In the top contact of an outdoor fuse cutout, 100 A must pass from a connector to the silvered cap of a holder that swings in from the front, snaps home and later drops away. From the axis of an M8 clamping bolt, at the level of the bracket on which this part rests, the cap's 12.7 mm ball radius is centred 98 mm ahead and 33 mm below, with a flat crown 10 mm above that centre; two 3 mm pins stand 8.5 mm ahead and 8 mm to either side, and the connector's horizontal M8 bolt lies 33 mm above, against an upright face 24.5 mm behind. The bracket below falls away at 37° from 30 mm ahead; a second one, 4.76 mm thick and bent to an inner radius of 3.5 mm, lies on this part and turns up with it. A coil spring of 28 mm outside and 23.6 mm inside diameter presses down over the cap with 68 N, and the contact must follow the cap down for about 4 mm; 30,000 a year.

The part is conductor, detent and flexure at once, so I stamp it in one piece from CuCr1Zr strip, 28 × 1.52 mm. At 100 A that is 2.3 A/mm², and 3.5 beside the 9 mm bolt holes.

Following the cap for 4.2 mm over a free length of 69 mm bends the strip to about 250 MPa (3Etδ/2L²). Soft copper would take a set there; the aged alloy does not.

- **Dome:** 4 mm high with 45° walls, 14 mm across its top. The ball touches the walls on a ring 18 mm across, and the crown enters 3 mm deep, which holds the cap. Outside, the dome's 22 mm foot centres the spring.
- **Ramp:** the front rises at 31° over 34.5 mm, so the incoming cap lifts the leaf by itself.
- **Rear:** the strip turns up to the connector and passes the current on without a joint.

Rounded corners and generous bend radii suit the hard strip.

The part in CadQuery (millimetres):

```python
"""Contact leaf.

x points ahead and z up from the middle of the insulator that carries the contact:
the clamping bolt's axis is at x = 51.5, the top of the bracket below at z = 136.35.
"""

import cadquery as cq
from math import cos, radians, sin, sqrt, tan

BOLT_HOLE = 9
BOLT_X = 51.5
DOWELS = [(60, -8), (60, 8)]
DOWEL_HOLE = 3.2
HOUSING_END = 134
COVER = 4
TONGUE_Z = HOUSING_END - COVER
JOURNAL, LEAN = (111.5, -168.5), 1.2
TUBE_X = 32.5
CAP_BALL_Z = 16
CAP_BALL_R = 12.7
CAP_Z = 257
STRIP_T = 1.52
STRIP_W = 28
BRACKET_T = 4.76
BRACKET_R = 3.5
CORNER_R = 3
POST_X = 27
POST_TOP = 183
CLAMP_Z = (169, -162)
STOP_T = 6.35
STOP_SLOPE = 37
DOME_D, DOME_H = 14, 4  # seats the cap below and centres the spring above
SEAT_TILT, SEAT_REAR, SEAT_FRONT, RAMP_L, RAMP_ANGLE, LEAF_R, LEAF_NOSE_R = 2, 27.5, 17, 34.5, 31, 4, 10


def step(point, length, angle):
    """The point that lies a length away in the side view, at an angle from +x toward +z."""
    return point[0] + length * cos(radians(angle)), point[1] + length * sin(radians(angle))


LEAF_Z = TONGUE_Z + STOP_T + STRIP_T / 2
BALL = step(step(JOURNAL, TUBE_X, -LEAN), CAP_Z + CAP_BALL_Z, 90 - LEAN)
SEAT = step(BALL, CAP_BALL_R * sqrt(2) - DOME_D / 2 - DOME_H + STRIP_T / 2, 90 + SEAT_TILT)
SEAT_KNEE, RAMP_KNEE = step(SEAT, -SEAT_REAR, SEAT_TILT), step(SEAT, SEAT_FRONT, SEAT_TILT)
STRIP_X = POST_X + STRIP_T / 2
NESTED_R = BRACKET_R + BRACKET_T
LEAF = [(STRIP_X, POST_TOP), (STRIP_X, LEAF_Z, NESTED_R), (SEAT_KNEE[0] - (LEAF_Z - SEAT_KNEE[1]) / tan(radians(STOP_SLOPE)), LEAF_Z, LEAF_R),
        (*SEAT_KNEE, LEAF_R), (*RAMP_KNEE, LEAF_R), step(RAMP_KNEE, RAMP_L, RAMP_ANGLE)]


def band(path, t):
    """The edge view of a strip of thickness t along a middle line, with the inner radius at each bend."""
    points = [cq.Vector(p[0], p[1], 0) for p in path]
    ways = [(b - a).normalized() for a, b in zip(points, points[1:])]
    lefts = [cq.Vector(-w.y, w.x, 0) * (t / 2) for w in ways]
    sides = []
    for side in (-1, 1):
        edge = [points[0] + lefts[0] * side]
        for i in range(1, len(points) - 1):
            reach = (path[i][2] + t / 2) * tan(ways[i - 1].getAngle(ways[i]) / 2)
            edge.append(points[i] - ways[i - 1] * reach + lefts[i - 1] * side)
            edge.append(points[i] + ways[i] * reach + lefts[i] * side)
        edge.append(points[-1] + lefts[-1] * side)
        sides.append([(p.x, p.y) for p in edge])
    right, left = sides

    profile = cq.Workplane("XZ").moveTo(*left[0])
    for edge in (right, left[::-1]):
        profile = profile.lineTo(*edge[0]).lineTo(*edge[1])
        for bend_end, line_end in zip(edge[2::2], edge[3::2]):
            profile = profile.tangentArcPoint(bend_end, relative=False).lineTo(*line_end)
    return profile.close()


def strip(path, t, width, corners=(CORNER_R, CORNER_R)):
    """A bent strip with rounded corners at both ends."""
    body = band(path, t).extrude(width / 2, both=True)
    for (x, z), radius in zip((path[0], path[-1]), corners):
        for y in (-width / 2, width / 2):
            body = body.edges(cq.selectors.NearestToPointSelector((x, y, z))).fillet(radius)
    return body


def dome(offset):
    """A round boss with a flat top and walls at 45 degrees, its foot offset from the seat's middle plane."""
    x, z = step(SEAT, offset, 90 + SEAT_TILT)
    up = step((0, 0), 1, 90 + SEAT_TILT)
    return cq.Workplane(
        obj=cq.Solid.makeCone(DOME_D / 2 + DOME_H, DOME_D / 2, DOME_H, cq.Vector(x, 0, z), cq.Vector(up[0], 0, up[1]))
    )


leaf = strip(LEAF, STRIP_T, STRIP_W, (CORNER_R, LEAF_NOSE_R))
leaf = leaf.union(dome(STRIP_T / 2)).cut(dome(-STRIP_T / 2))

top = cq.Workplane("XY", origin=(0, 0, LEAF_Z + STRIP_T / 2))
leaf = leaf.copyWorkplane(top).pushPoints([(BOLT_X, 0)]).hole(BOLT_HOLE)
leaf = leaf.copyWorkplane(top).pushPoints(DOWELS).hole(DOWEL_HOLE)

post = cq.Workplane("YZ", origin=(POST_X + STRIP_T, 0, 0))
leaf = leaf.copyWorkplane(post).pushPoints([(0, CLAMP_Z[0])]).hole(BOLT_HOLE)

result = leaf
```
